This closes the oil-filled trough of an underwater arm, which holds valves and hoses. It comes off for service on deck.

x runs along the arm from its shoulder axis, y across from the middle.

- Trough: open from x = 42 to 762 and y = ±45, in a flat titanium rim. Keep the part within x = 10 to 790 and y = ±54.
- M4 threads in the rim: at y = ±49, every 60 from x = 48 to 768; and at y = ±18, at x = 36 and 768.
- A flat gasket, 0.5 when squeezed, lies between.
- An electrical connector with an M12 stud stands on it at (236, 22), held by a nut from inside.

The oil is at most 0.7 bar above the sea. Expect knocks and salt. Yearly number: 20.

With only 0.7 bar inside, a flat plate will do. The oil lifts it with 0.07 × 720 × 90 = 4.5 kN, which is 150 N for each of the thirty screws. As a strip 90 mm wide and 3 mm thick, it bends at 0.75 × 0.07 × (90/3)² = 47 MPa and bows by about 0.2 mm in the middle.

I take grade 5 titanium sheet, as it doesn't corrode and forms no galvanic couple with the rim. The laser cuts it; a light pass on the mill breaks its edges. No pockets or ribs are needed.

The plate runs from x = 30 to 774 and is 107 mm wide, half a millimetre inside the arm's sides, with 6 mm corners. The screw holes are 4.5 mm, and the connector's is 13.5.

The part in build123d (millimetres):

```python
"""Arm cover."""

from collections import namedtuple
from build123d import *

Metric = namedtuple("Metric", "pitch clear head key counterbore")
METRIC = {3: Metric(0.5, 3.4, 5.5, 2.5, 6.5), 4: Metric(0.7, 4.5, 7, 3, 8), 5: Metric(0.8, 5.5, 8.5, 4, 9), 6: Metric(1, 6.6, 10, 5, 11),
          8: Metric(1.25, 9, 13, 6, 14), 10: Metric(1.5, 11, 16, 8, 18), 12: Metric(1.75, 13.5, 18, 10, 20), 16: Metric(2, 17.5, 24, 14, 26)}
ARM_HALF = 54
ARM_ROOM = (42, 300, 712, 762)  # where the floor steps
ARM_ROOM_HALF = 45
COVER_ENDS, COVER_T, COVER_ROW = (30, 774), 3, 49
CONNECTOR_AT = (236, -22)
Z = Vector(0, 0, 1)


def both(spots):
    """The spots and their images across the x axis."""
    return [(x, side * y) for x, y in spots for side in (1, -1)]


def at_z(z, spots):
    return [Vector(a, b, z) for a, b in spots]


COVER_SPOTS = both([(48 + 60 * k, COVER_ROW) for k in range(13)] + [(COVER_ENDS[0] + 6, 18), (COVER_ENDS[1] - 6, 18)])


def outline(corners, plane=Plane.XY):
    """A polygon from corners (x, y) or (x, y, radius)."""
    with BuildSketch(plane) as sketch:
        with BuildLine():
            Polyline([corner[:2] for corner in corners], close=True)
        make_face()
        for x, y, radius in (corner for corner in corners if len(corner) > 2):
            fillet(sketch.vertices().sort_by_distance((x, y, 0))[0], radius)
    return sketch.sketch


def rounded(corners, radius):
    return [(x, y, radius) for x, y in corners]


def even(half):
    """A whole outline from its half above the x axis."""
    return [(x, -y, *r) for x, y, *r in half if y] + half[::-1]


def oblong(x0, x1, half, radius):
    return rounded(even([(x0, half), (x1, half)]), radius)


def slab(sketch, start, end, way=Z, mode=Mode.ADD):
    """Extrudes a sketch through the origin from start to end along way."""
    extrude(sketch.moved(Location(way * start)), end - start, dir=way, mode=mode)


def pocket(sketch, start, end, way=Z):
    slab(sketch, start, end, way, Mode.SUBTRACT)


def turned(section, mode=Mode.ADD, axis=Axis.Z):
    """Revolves a half section of (radius, height) about the z or the x axis."""
    revolve(outline(section, Plane.XZ if axis == Axis.Z else Plane.YX), axis, mode=mode)


def sunk(points, way, steps):
    """Cuts a stepped hole of (diameter, depth) corners at each point of a face that looks along way."""
    with BuildPart(mode=Mode.PRIVATE) as tool:
        turned([(0, -steps[0][1]), *[(d / 2, -depth) for d, depth in steps], (0, -steps[-1][1])])
    add([tool.part.moved(Location(Plane(point, z_dir=way))) for point in points], mode=Mode.SUBTRACT)


def cleared(points, way, m, depth, sink=0):
    """A clearance hole, counterbored by sink."""
    size = METRIC[m]
    sunk(points, way, ([(size.counterbore, 0), (size.counterbore, sink)] if sink else []) + [(size.clear, sink), (size.clear, depth)])


thickness = COVER_T
window = False

with BuildPart() as lid:
    slab(outline(oblong(*COVER_ENDS, ARM_HALF - 0.5, 6)), 0, thickness)
    cleared(at_z(thickness, COVER_SPOTS), Z, 4, thickness)
    if window:
        pocket(outline(oblong(ARM_ROOM[0], ARM_ROOM[3], ARM_ROOM_HALF, 11)), 0, thickness)
    else:
        cleared(at_z(thickness, [(CONNECTOR_AT[0], -CONNECTOR_AT[1])]), Z, 12, thickness)

result = lid.part
```
